A camshaft runs in two needle bearings, one in each 4 mm side plate of a mechanism. The plates are too thin to hold the bearings, so each gets a housing.

- Bearing: drawn cup HK 1612, 16 x 22 x 12 mm. Its thin shell takes its shape from the seat, which must be N6 and back it over its length.
- Plate: hole 25 mm.
- Camshaft: a shoulder stands 3.2 mm inside each plate's inner face, and should have 0.2 mm of end play against the housing. It is 24 mm in diameter at the left plate and 19.94 mm at the right, where a cam disc on the shaft ends 0.4 mm before the shoulder.
- Outside the plate, another bush begins 9.2 mm from the plate's inner face, and a coil spring of 26.8 mm inside diameter surrounds the housing.
- Radial load: up to 2.3 kN.
- Two a product, 8,000 a year.

The housing has to give a drawn cup a round, stiff seat that is three times as long as the plate is thick. It is turned from 11SMnPb30 bar and reamed to 21.98 mm, within N6.

Its bore is 12 mm long, like the bearing. A flange of 28 x 3 mm rests on the plate's inner face, and the camshaft's left shoulder meets it with the 0.2 mm of play. The right shoulder misses it: at 19.94 mm it is 2.04 mm smaller than the bore, and would run against the bearing's cup. So the cam disc stops the shaft instead. From a plain flange it would be 0.6 mm away; a rim 0.4 mm high round the flange's face leaves it the 0.2 mm of play. The rim is 25 mm in diameter inside, so that the left shoulder of 24 mm passes into it, and both housings are alike. When the disc meets the rim, the right shoulder is level with the flange's face. The bearing's cup is therefore pressed in 0.1 mm below that face; its other end stands 0.1 mm out of the barrel, and 0.1 mm short of the bush outside. The barrel reaches 9 mm the other way, just short of the next bush. Its 24.94 mm diameter leaves a wall of 1.5 mm and passes inside the spring.

A press fit in the plate would squeeze the bore and tighten the needles. So the barrel slides into the 25 mm hole and is bonded there. The load bears on the plate with 2,300/(24.94 x 4) = 23 MPa.

The model, in build123d, has only the housing:

```python
"""Bearing housing. Backs a needle bearing's thin cup over its length; the flange stands on z = 0 and locates the camshaft. It slides into its plate and is bonded, so that its bore keeps its size."""

from math import asin, atan2, cos, degrees, dist, radians, sin
from build123d import *

def polar(radius, angle, centre=(0, 0)):
    return (centre[0] + radius * cos(radians(angle)), centre[1] + radius * sin(radians(angle)))


def heading(a, b):
    return degrees(atan2(b[1] - a[1], b[0] - a[0]))


FIT = 0.06
LEAD_IN = 0.4  # on a shoulder that pieces are pushed over
BUSH_FLANGE = 3
BUSH_L = 12
HOUSING_D = 25
HOUSING_FLANGE = 28
HOUSING_BORE = 21.98  # N6; the cup is pressed in 0.1 below the flange's face
RIM_BORE, RIM_H = 25, 0.4  # round the flange's face: it clears the camshaft's left shoulder, and stops the cam disc at the right


def belt(*discs):
    """A sketch whose edge runs anticlockwise round discs (centre, radius): 0 is a corner, a negative radius a hollow."""
    following = discs[1:] + discs[:1]
    normals = [heading(a, b) - 90 + degrees(asin((ra - rb) / dist(a, b))) for (a, ra), (b, rb) in zip(discs, following)]
    with BuildSketch() as sketch:
        with BuildLine():
            for (a, ra), (b, rb), into, out in zip(discs, following, normals, normals[1:] + normals[:1]):
                Line(polar(ra, into, a), polar(rb, into, b))
                if rb:
                    wrap = (out - into) % 360 if rb > 0 else -((into - out) % 360)
                    ThreePointArc(polar(rb, into, b), polar(rb, into + wrap / 2, b), polar(rb, out, b))
        make_face()
    return sketch.sketch


def outline(*corners, radius=0):
    """A polygon of corners (u, v) or (u, v, radius)."""
    if sum(a[0] * b[1] - a[1] * b[0] for a, b in zip(corners, corners[1:] + corners[:1])) < 0:
        corners = corners[::-1]
    discs = []
    for before, corner, after in zip(corners[-1:] + corners, corners, corners[1:] + corners[:1]):
        turn = (heading(corner, after) - heading(before, corner) + 180) % 360 - 180
        r = (corner[2] if len(corner) > 2 else radius) * (1 if turn > 0 else -1)
        discs.append((polar(r / cos(radians(turn / 2)), heading(before, corner) + 90 + turn / 2, corner), r))
    return belt(*discs)


def spin(*profile, mode=Mode.ADD):
    """Revolves a profile of (radius, z) about z."""
    revolve(outline(*profile).moved(Plane.XZ.location), Axis.Z, mode=mode)


def steps(start, *lengths, lead=0.4, lead_ins=()):
    """The profile of a turned shaft from z = start: (diameter, z at its end) for each step, chamfered at its ends and at the shoulders named."""
    profile = []
    for diameter, end in lengths:
        r = diameter / 2
        if start not in lead_ins:
            profile += [(r, start)]
        elif r > profile[-1][0]:
            profile += [(r - LEAD_IN, start), (r, start + LEAD_IN)]
        else:
            before, _ = profile.pop()
            profile += [(before, start - LEAD_IN), (before - LEAD_IN, start), (r, start)]
        profile += [(r, end)]
        start = end
    (r0, z0), (r1, z1) = profile[0], profile[-1]
    return [(0, z0), (r0 - lead, z0), (r0, z0 + lead), *profile[1:-1], (r1, z1 - lead), (r1 - lead, z1), (0, z1)]


with BuildPart() as housing:
    spin(*steps(BUSH_FLANGE - BUSH_L, (HOUSING_D - FIT, 0), (HOUSING_FLANGE, BUSH_FLANGE + RIM_H)))
    spin((0, BUSH_FLANGE), (RIM_BORE / 2, BUSH_FLANGE), (RIM_BORE / 2, BUSH_FLANGE + 1), (0, BUSH_FLANGE + 1), mode=Mode.SUBTRACT)
    Hole(HOUSING_BORE / 2)

result = housing.part
```
